- Ties the two girders of a travelling bridge together at one end.
- Girders: 250 mm high, inner faces 400 mm apart. The tie's underside is level with theirs.
- Girders and tie stand on a flat steel plate, 190 mm wide along the girders. The girders are already welded to it when the tie goes in from above.
- Loads: the carriage rolls each girder outward with up to 0.7 kN m. An end stop pushes one girder lengthwise with 12 kN, which the ties at the two ends pass on together.
- A junction box with a footprint of 200 x 120 mm sits on top, its length along the tie, on two M5 screws 172 mm apart.
- 24 a year; one design for both ends.

The tie is bent in two directions, so it is a closed section: 120 mm wide, 200 mm high, 6 mm wall, in S355. The girders' roll gives 0.7 kN m / 193,000 mm³ = 3.6 MPa. In an end stop each tie passes on 6 kN over a 400 mm length, so its ends see 1.2 kN m, or 8 MPa. Stress is low; the size serves stiffness and the long weld at each end, which runs up both sides and across the top. The lower edge lies on the plate, out of the torch's reach, and stays unwelded.

The 120 mm width also matches the junction box, which lies along the top face. Two M5 holes, 86 mm either side of the middle, are tapped through the wall. Both ties get them, though only one carries a box, so there is one piece to stock.

It is sawn square to 400 mm and welded between the girders.

The model, in build123d:

```python
"""Cross tube. It lies along z, with its top toward +y and its underside at y = -100."""

from build123d import *

X, Y, Z = Vector(1, 0, 0), Vector(0, 1, 0), Vector(0, 0, 1)


def row(count, pitch, middle=0):
    """Evenly spaced stations about a middle."""
    return [middle + pitch * (k - (count - 1) / 2) for k in range(count)]


GIRDER = (200, 250, 6)
GIRDER_Y = 300
CROSS_TUBE = (120, 200, 6)
CROSS_TUBE_LENGTH = 2 * GIRDER_Y - GIRDER[0]
BOX_SCREWS = [(x, 0) for x in row(2, 172)]


def at(x=0, y=0, z=0, up=Z, along=None):
    """A place whose z points up and whose x points along."""
    return Plane((x, y, z), along or (Y if abs(up.X) > 0.9 else X), up).location


def drill(d, spots, face=Location(), depth=None):
    """Holes at spots on a face, right through unless a depth is given."""
    with Locations(*[face * Pos(*spot) for spot in spots]):
        Hole(d / 2, depth)


def tube_section(width, depth, wall):
    with BuildSketch() as section:
        RectangleRounded(width, depth, 2 * wall)
        RectangleRounded(width - 2 * wall, depth - 2 * wall, wall, mode=Mode.SUBTRACT)
    return section.sketch


def box_tube(section, length, start=0, end=0):
    """A hollow section along z. Its ends are mitred by so many degrees about y."""
    with BuildPart() as tube:
        extrude(Pos(0, 0, -section[0]) * tube_section(*section), length + 2 * section[0])
        split(bisect_by=Plane((0, 0, 0), z_dir=Z.rotate(Axis.Y, -start)), keep=Keep.TOP)
        split(bisect_by=Plane((0, 0, length), z_dir=Z.rotate(Axis.Y, -end)), keep=Keep.BOTTOM)
    return tube.part


with BuildPart() as tube:
    add(box_tube(CROSS_TUBE, CROSS_TUBE_LENGTH))
    drill(5, [(0, CROSS_TUBE_LENGTH / 2 + x) for x, _ in BOX_SCREWS], at(y=CROSS_TUBE[1] / 2, up=-Y), CROSS_TUBE[2])

result = tube.part
```
